A robot's thigh is 98 mm from hip axis to knee axis and is made of two equal halves joined in the middle. Design the half. It straddles a servo and turns up to 90 degrees each way about the servo's shaft.

Datum: the shaft axis, in the joint's mid-plane.

- At +27 mm along the axis is the face of the servo's round horn, 23 mm across, with four pilot holes for 2.2 mm screws on a 17 mm circle and an M3 screw in the centre.
- On the other side a bearing of 8 mm outside diameter spans -26.1 to -30.1 mm, its 0.9 mm flange outermost. The servo's holder ends at -25.3.
- The holder's farthest corner sweeps a radius of 41 mm.
- The halves meet on a ring of holes on a 17 mm circle.

The servo stalls at 1.47 N m; walking tilts the joint sideways by 0.36 N m. 2,400 a year.

Half of 98 mm puts the back of the web 49 mm from the axis. With 1.5 mm sheet the web's inner face is at 47.5 mm, so the holder's corner passes with 6.5 mm to spare, enough for screw heads on the web.

It is a 25 mm strap of 5052-H32, laser cut and bent twice into a U, 57 mm outside and 54 mm inside. One arm lies flat on the horn; the other clears the holder by 1.7 mm. With support on both sides, the sideways tilt becomes about 7 N an arm.

The bearing seats are reamed to 8.03 mm in line after bending. That is a sliding fit: the horn locates the fork, and the bearing finds its own place. Both arms are drilled alike, so the horn's centre screw passes through the other seat.

At stall the solid web twists at about 80 MPa of shear, against 110 at yield. Its holes raise that, so it needs a stall test.

The part in build123d (millimetres):

```python
"""Long U."""

from functools import cache
from math import cos, radians
from build123d import *

T = 1.5
BEND_R = 1.5  # inside, the least that 5052 takes
STRAP_W = 25
RING_R, RING_BORE = 8.5, 8
FORK_HOLE = 2.4
SMALL_HOLE = 2.7
M3_HOLE = 3.2
RING_DIAGONAL = RING_R * cos(radians(45))
CROSS = [(RING_R, 0), (0, RING_R), (-RING_R, 0), (0, -RING_R)]
DIAGONALS = [(i * RING_DIAGONAL, j * RING_DIAGONAL) for i in (1, -1) for j in (1, -1)]
BEARING_D = 8
SEAT_D = BEARING_D + 0.03  # reamed, for a sliding fit: the horn locates the fork, and the bearing floats in its arm
U_SPAN = 57
U_IN = U_SPAN / 2 - T
LONG_U = 49
ARM_PITCH, ARM_FIRST, SIDE_HOLE_X = 12, 18.5, 6
WEB_HOLE_Y, WEB_SIDE_Y, WEB_HOLE_D = 17, 18, 6


def sized(points, d, u=0, v=0):
    return [(u + a, v + b, d) for a, b in points]


def ring(u=0, v=0, bore=RING_BORE, cross=SMALL_HOLE, diagonal=M3_HOLE):
    return [(u, v, bore), *sized(CROSS, cross, u, v), *sized(DIAGONALS, diagonal, u, v)]


def both_ways(holes):
    return [(u, j * v, d) for j in (1, -1) for u, v, d in holes]


WEB_SIDES = sized([(SIDE_HOLE_X, WEB_SIDE_Y), (-SIDE_HOLE_X, WEB_SIDE_Y)], SMALL_HOLE)
LONG_WEB = ring() + both_ways([(0, WEB_HOLE_Y, WEB_HOLE_D), *WEB_SIDES])
FORK_RING = ring(bore=SEAT_D, cross=FORK_HOLE)
LONG_ARM = FORK_RING + [(0, ARM_FIRST + (k + 0.5) * ARM_PITCH, RING_BORE) for k in range(2)]
LONG_ARM += [(i * SIDE_HOLE_X, ARM_FIRST + k * ARM_PITCH, SMALL_HOLE) for k in range(3) for i in (1, -1)]


def circles(holes, plane=Plane.XY):
    with BuildSketch(plane) as sketch:
        for u, v, d in holes:
            with Locations((u, v)):
                Circle(d / 2)
    return sketch.sketch


def u_bracket(reach, arm_holes, web_holes):
    with BuildPart() as bracket:
        with BuildSketch(Plane.YZ):
            with Locations((0, reach)):
                Rectangle(U_SPAN, reach + STRAP_W, align=(Align.CENTER, Align.MAX))
            fillet(vertices().group_by(Axis.Y)[-1], BEND_R + T)
        extrude(amount=STRAP_W / 2, both=True)
        with BuildSketch(Plane.YZ):
            with Locations((0, reach - T)):
                Rectangle(2 * U_IN, reach + STRAP_W, align=(Align.CENTER, Align.MAX))
            fillet(vertices().group_by(Axis.Y)[-1], BEND_R)
        extrude(amount=STRAP_W, both=True, mode=Mode.SUBTRACT)
        with BuildSketch(Plane.XZ):  # round ends
            Circle(STRAP_W / 2)
            Rectangle(STRAP_W, reach, align=(Align.CENTER, Align.MIN))
        extrude(amount=U_SPAN, both=True, mode=Mode.INTERSECT)
        extrude(circles(arm_holes, Plane.XZ), U_SPAN, both=True, mode=Mode.SUBTRACT)
        extrude(circles(web_holes, Plane.XY.offset(reach)), -T, mode=Mode.SUBTRACT)
    return bracket.part


@cache
def make_long_u():
    return u_bracket(LONG_U, LONG_ARM, LONG_WEB)


result = make_long_u()
```
